Two upright frame plates of a wheeled pipe robot, each 6 mm thick, stand parallel with their inner faces 164 mm apart, and need a tie between them at a point where each has a 6.6 mm hole on a common axis. The wheels run on the curved pipe wall and can squeeze or spread the plates here with up to 400 N, in sewage and grit. Twenty ties are needed a year, and either plate must come off again for repair.

The tie has to hold a distance and take a small push or pull, so a plain round bar does it. I take 12 mm bright bar in 303, which resists the wet and cuts cleanly, and leave its outside as drawn.

Only the ends need work. Faced to 164 mm, they set the plates' spacing directly. Each end is tapped M6, which suits the 6.6 mm holes, and the thread is 17 mm deep, so an M6 x 20 screw through a 6 mm plate engages by 14 mm and cannot bottom. Round the thread, 85 mm² of steel carries 400 N at under 5 MPa.

A 0.5 mm chamfer removes the burr and still leaves a seat about 2 mm wide round the plate's hole. Unscrewing one end frees that plate.

The part in FreeCAD (millimetres):

```python
"""Middle rod."""

import math
import FreeCAD as App
import Part
from FreeCAD import Vector

SIDE_X = 82
SIDES = (-1, 1)

d = 12
half = SIDE_X
m = 6
pitch = 1
depth = 17
core = m - pitch
bottom = depth + 3 * pitch
point = core / 2 / math.tan(math.radians(59))

part = Part.makeCylinder(d / 2, 2 * half, Vector(0, 0, -half))
part = part.makeChamfer(0.5, [e for e in part.Edges if isinstance(e.Curve, Part.Circle)])

for s in SIDES:
    mouth = Vector(0, 0, s * half)
    along = Vector(0, 0, -s)
    part = part.cut(Part.makeCylinder(m / 2, depth, mouth, along))
    part = part.cut(Part.makeCylinder(core / 2, bottom, mouth, along))
    part = part.cut(Part.makeCone(core / 2, 0, point, mouth + along * bottom, along))

result = part.removeSplitter()
Part.show(result)
```
